This is the shaft of a 5,000 rpm servo motor. Stations are in mm behind the mounting face.

- Output end, −40 to 0: 19 mm, square shoulder at 0. Keyway 6 wide, open at the end, floor 15.4 from the far side. M6 thread, at least 16 deep.
- Lip seal for a 20 mm shaft: 4 to 11.
- Bearing 6204: 14 to 28, fitted from the front and held both ways, with a 1.2 mm circlip before it.
- Rotor parts: 60 to 159, fitted from the rear against a shoulder. A sleeve, bore 24, is bonded on; the 6 mm ring at each end of it, bore 23.9, is shrunk on. Key 8 × 7 × 80, centred at 109.5, 4 deep.
- Bearing 6203: 174 to 186, fitted from the rear.
- Encoder, bore 10: its floor meets the shaft's end at 208; M4 centre screw.

Peak torque is 8.1 N m. A belt pulls sideways with up to 334 N at station −20. The coil ends round the shaft leave a radius of 28. We make 3,000 a year.

Parts arrive from both ends, so the largest diameter, a 30 mm collar, sits at station 60 and the steps fall away from it on both sides. The shaft is turned from C45 bar. C45 can be hardened where the seal lip runs, and the seats are then ground.

The seal track is 19.95 mm, a little under the bearing seat of 20.01, so the front bearing passes over it without scratching it. Narrow reliefs at the ground shoulders give the wheel somewhere to run out.

The belt bends the shaft most at the front bearing: 334 N × 41 mm = 13.7 N m. At the relief there, 19.35 mm across, that is about 19 MPa, low for C45. Between the bearings I keep 26 mm in front of the rotor and 22 mm behind it.

The output keyway is 34 mm long and stops 6 mm short of the shoulder, so it stays clear of the relief.

CAD program (FreeCAD, mm):

```python
"""Shaft."""

import math
import FreeCAD as App
import Part
from FreeCAD import Vector

STACK_AT, LAMINATIONS, LAMINATION_T = 66, 174, 0.5
STACK_L = LAMINATIONS * LAMINATION_T
STACK_END = STACK_AT + STACK_L
SLEEVE_BORE = 24
SLEEVE_PLAY = 0.04  # the sleeve is keyed and bonded
RING_T = 6
KEY_W = 8
KEY_H = 7
KEY_L = 80
KEY_IN_SHAFT = 4
FRONT_BEARING, FRONT_BEARING_AT = (20, 47, 14, 28.6), 14  # 6204, located
REAR_BEARING, REAR_BEARING_AT = (17, 40, 12, 24.4), 174  # 6203, sliding
BEARING_PRESS = 0.01
HUB_AT = FRONT_BEARING_AT + FRONT_BEARING[2]
CIRCLIP_GROOVE_D = 19
CIRCLIP_GROOVE_W = 1.3
SHAFT_D, SHAFT_OUT, SHAFT_CHAMFER = 19, 40, 1
KEYWAY_W = 6
KEYWAY_FLOOR = 15.4
KEYWAY_L = 34
SHAFT_BODY_D, COLLAR_D, REAR_BODY_D, NECK_D = 26, 30, 22, 15
STUB_D, STUB_AT, STUB_END, STUB_PLAY = 10, 193, 208, 0.02  # for the encoder
TRACK_UNDER = 0.05  # the front bearing passes over the seal track without touching it
RELIEF_W, RELIEF = 2, 0.3  # for the grinding wheel
THREADS = {3: (0.5, 3.4), 4: (0.7, 4.5), 5: (0.8, 5.5), 6: (1, 6.6)}
DRILL_POINT = 140
SHAFT_END_TAP, STUB_TAP = (6, 16, 20), (4, 11, 14)


def tan(degrees):
    return math.tan(math.radians(degrees))


def revolved(points):
    """A round piece about the Z axis, from the points of half its section as (radius, z)."""
    corners = [Vector(r, 0, z) for r, z in points]
    half = Part.Face(Part.makePolygon(corners + corners[:1]))
    return half.revolve(Vector(0, 0, 0), Vector(0, 0, 1), 360)


def slot(x, z, length, width):
    """A round-ended keyway along the shaft, with its floor at x and its middle at z."""
    r = width / 2
    low, high = z - length / 2 + r, z + length / 2 - r
    a, b = Vector(x, -r, low), Vector(x, -r, high)
    c, d = Vector(x, r, high), Vector(x, r, low)
    outline = Part.Wire([
        Part.LineSegment(a, b).toShape(),
        Part.Arc(b, Vector(x, 0, high + r), c).toShape(),
        Part.LineSegment(c, d).toShape(),
        Part.Arc(d, Vector(x, 0, low - r), a).toShape(),
    ])
    return Part.Face(outline).extrude(Vector(KEY_H, 0, 0))


def tapped_hole(d, thread, deep):
    core_r = (d - THREADS[d][0]) / 2
    return revolved([(0, 0), (d / 2, 0), (d / 2, -thread), (core_r, -thread), (core_r, -deep),
                     (0, -deep - core_r / tan(DRILL_POINT / 2))])


SEAT_R, ROTOR_R, REAR_JOURNAL_R = (FRONT_BEARING[0] + BEARING_PRESS) / 2, (SLEEVE_BORE - SLEEVE_PLAY) / 2, (REAR_BEARING[0] + BEARING_PRESS) / 2
TRACK_R, STUB_R = (FRONT_BEARING[0] - TRACK_UNDER) / 2, (STUB_D - STUB_PLAY) / 2
COLLAR_AT, ROTOR_END, JOURNAL_END = STACK_AT - RING_T, STACK_END + RING_T, REAR_BEARING_AT + REAR_BEARING[2]
SHAFT_FRONT = [(SHAFT_D / 2 - SHAFT_CHAMFER, -SHAFT_OUT), (SHAFT_D / 2, SHAFT_CHAMFER - SHAFT_OUT), (SHAFT_D / 2, 0), (TRACK_R - 0.1, 0), (TRACK_R, 0.4), (TRACK_R, FRONT_BEARING_AT - 1),
               (SEAT_R, FRONT_BEARING_AT - 0.5), (SEAT_R, HUB_AT), (SHAFT_BODY_D / 2 - 0.5, HUB_AT), (SHAFT_BODY_D / 2, HUB_AT + 0.5), (SHAFT_BODY_D / 2, COLLAR_AT - 7), (COLLAR_D / 2, COLLAR_AT - 5)]
SHAFT_REAR = [(STUB_R - 0.5, STUB_END), (STUB_R, STUB_END - 0.5), (STUB_R, STUB_AT), (NECK_D / 2, STUB_AT), (NECK_D / 2, JOURNAL_END + 2), (REAR_JOURNAL_R, JOURNAL_END), (REAR_JOURNAL_R, REAR_BEARING_AT),
              (REAR_BODY_D / 2, REAR_BEARING_AT), (REAR_BODY_D / 2, ROTOR_END + 3), (ROTOR_R, ROTOR_END), (ROTOR_R, COLLAR_AT), (COLLAR_D / 2, COLLAR_AT)]
SHAFT_GROOVES = [(CIRCLIP_GROOVE_D / 2, FRONT_BEARING_AT - CIRCLIP_GROOVE_W, CIRCLIP_GROOVE_W), (SHAFT_D / 2 - RELIEF, -RELIEF_W, RELIEF_W), (TRACK_R - RELIEF, HUB_AT - RELIEF_W, RELIEF_W),
                 (SLEEVE_BORE / 2 - RELIEF, COLLAR_AT, RELIEF_W), (REAR_BEARING[0] / 2 - RELIEF, REAR_BEARING_AT, RELIEF_W)]
KEY_AT, KEY_FLOOR = STACK_AT + STACK_L / 2, SLEEVE_BORE / 2 - KEY_IN_SHAFT

end_hole, stub_hole = tapped_hole(*SHAFT_END_TAP), tapped_hole(*STUB_TAP)
shaft = revolved([(0, -SHAFT_OUT), *SHAFT_FRONT, *SHAFT_REAR[::-1], (0, STUB_END)])
for r, at, wide in SHAFT_GROOVES:
    shaft = shaft.cut(revolved([(r, at), (r + 2, at), (r + 2, at + wide), (r, at + wide)]))

# the output keyway runs out through the end
shaft = shaft.cut(slot(KEYWAY_FLOOR - SHAFT_D / 2, -SHAFT_OUT, 2 * KEYWAY_L, KEYWAY_W))
shaft = shaft.cut(slot(KEY_FLOOR, KEY_AT, KEY_L, KEY_W))

end_hole.Placement = App.Placement(Vector(0, 0, -SHAFT_OUT), App.Rotation(Vector(1, 0, 0), 180))
shaft = shaft.cut(end_hole)
shaft = shaft.cut(Part.makeCone(3.5, 2.5, 1, Vector(0, 0, -SHAFT_OUT)))

stub_hole.Placement = App.Placement(Vector(0, 0, STUB_END), App.Rotation())
shaft = shaft.cut(stub_hole)
shaft = shaft.cut(Part.makeCone(1.5, 2.5, 1, Vector(0, 0, STUB_END - 1)))

result = shaft.removeSplitter()
Part.show(result)
```
